This plate joins a motor to its gearhead and closes the gearhead's back. Take the motor's axis as zero and angles from +y toward +z.

- Motor: pilot 10 mm across, 2.6 mm high. Two M2.5 holes 16 mm apart on a line at 138°; 5 mm screws may enter 3 mm at most.
- Two 2.5 mm hardened gear pins at 10 mm radius, 177.6° and 237.6°, entering from the gear side. Each pushes sideways with up to 120 N at a stall, and they must stand true to the gears. The gearhead's front plate, 17 mm in front of this one, guides their other ends.
- Three pillars at 15.2 mm radius, 44°, 136° and 280°, with 2.6 mm tails.
- The motor lies flat on the back, so nothing may stand proud there.
- The housing's mouth, 37.3 mm across, ends 0.3 mm in front.

It is damp outside and greased inside. 100,000 a year.

The motor's screws settle the thickness: 5 mm long and 3 mm deep leaves exactly 2 mm. It is also enough for the pins. The lead-in takes 0.31 mm of the seat and the chamfer on the pin's end 0.25 mm. The pressed length of 1.44 mm that is left carries 120/(2.5 × 1.44) = 33 MPa, easy for mild steel.

So it is a stamping from DC01 sheet. The pilot hole and both pin holes are pierced in one stroke of the die and the pin seats then reamed to 2.48 mm, because the gears' centre distances hang on all three. The other small holes are drilled in one jig. Zinc plating keeps off rust.

Pin and pillar holes each open on the side where it is needed. The pin seats have a lead-in on the gear side. The pillar holes are countersunk to 3.4 mm on the motor's side, so a riveted tail fills them flush.

At 38.2 mm across, the disc covers the housing's mouth. Two flats, 36 mm apart, leave narrow slits there, so it holds back grease and dirt but is no seal.

The model, in CadQuery:

```python
"""Rear plate. The program's x and y are the brief's y and z; the motor's side lies on z = 0, the gears' side on z = 2."""

from math import acos, cos, degrees, radians, sin
import cadquery as cq

LEAD_IN = 0.3
AXLE_Z = 6.5
REAR_PLATE_R, REAR_PLATE_T, REAR_PLATE_FLATS, FLATS_ANGLE = 19.1, 2, 36, 8
PILLAR_CIRCLE_R = 15.2
PILLAR_ANGLES = (44, 136, 280)
SPIGOT_D = 2.6
SPIGOT_HEAD_D = 3.4
SCREW_CLEAR_D = 2.8
MODULE = 0.5
LAST_MODULE = 0.6
PINION_TEETH, LAST_PINION_TEETH, WHEEL_TEETH = 10, 9, 30
CENTRES = MODULE * (PINION_TEETH + WHEEL_TEETH) / 2
LAST_CENTRES = LAST_MODULE * (LAST_PINION_TEETH + WHEEL_TEETH) / 2
GEAR_PIN_D = 2.5
PRESS = 0.02
MOTOR_TURN = 138
PILOT_D = 10
MOTOR_HOLES = 16


def polar(r, angle):
    return r * cos(radians(angle)), r * sin(radians(angle))


FIRST_PIN_ANGLE = 90 + degrees(acos((CENTRES**2 + AXLE_Z**2 - LAST_CENTRES**2) / (2 * CENTRES * AXLE_Z)))
FIRST_PIN, SECOND_PIN = polar(CENTRES, FIRST_PIN_ANGLE), polar(CENTRES, FIRST_PIN_ANGLE + 60)
PILLARS = [polar(PILLAR_CIRCLE_R, angle) for angle in PILLAR_ANGLES]
MOTOR_SCREWS = [polar(side * MOTOR_HOLES / 2, MOTOR_TURN) for side in (-1, 1)]

flats = (
    cq.Workplane("XY")
    .box(REAR_PLATE_FLATS, 3 * REAR_PLATE_R, REAR_PLATE_T, centered=(True, True, False))
    .rotate((0, 0, 0), (0, 0, 1), FLATS_ANGLE)
)

plate = (
    cq.Workplane("XY")
    .circle(REAR_PLATE_R)
    .extrude(REAR_PLATE_T)
    .intersect(flats)
    .copyWorkplane(cq.Workplane("XY", origin=(0, 0, REAR_PLATE_T)))
    .pushPoints([(0, 0)])
    .hole(PILOT_D + 0.1)  # pilot of the 395 motor
    .pushPoints(MOTOR_SCREWS)
    .hole(SCREW_CLEAR_D)
    .pushPoints([FIRST_PIN, SECOND_PIN])
    .cskHole(GEAR_PIN_D - PRESS, GEAR_PIN_D + 2 * LEAD_IN, 90)
)

# The pillars' holes enter at z = 0; the YX plane looks down and has x and y swapped.
plate = (
    plate.copyWorkplane(cq.Workplane("YX"))
    .pushPoints([(y, x) for x, y in PILLARS])
    .cskHole(SPIGOT_D, SPIGOT_HEAD_D, 90)
)

result = plate
```
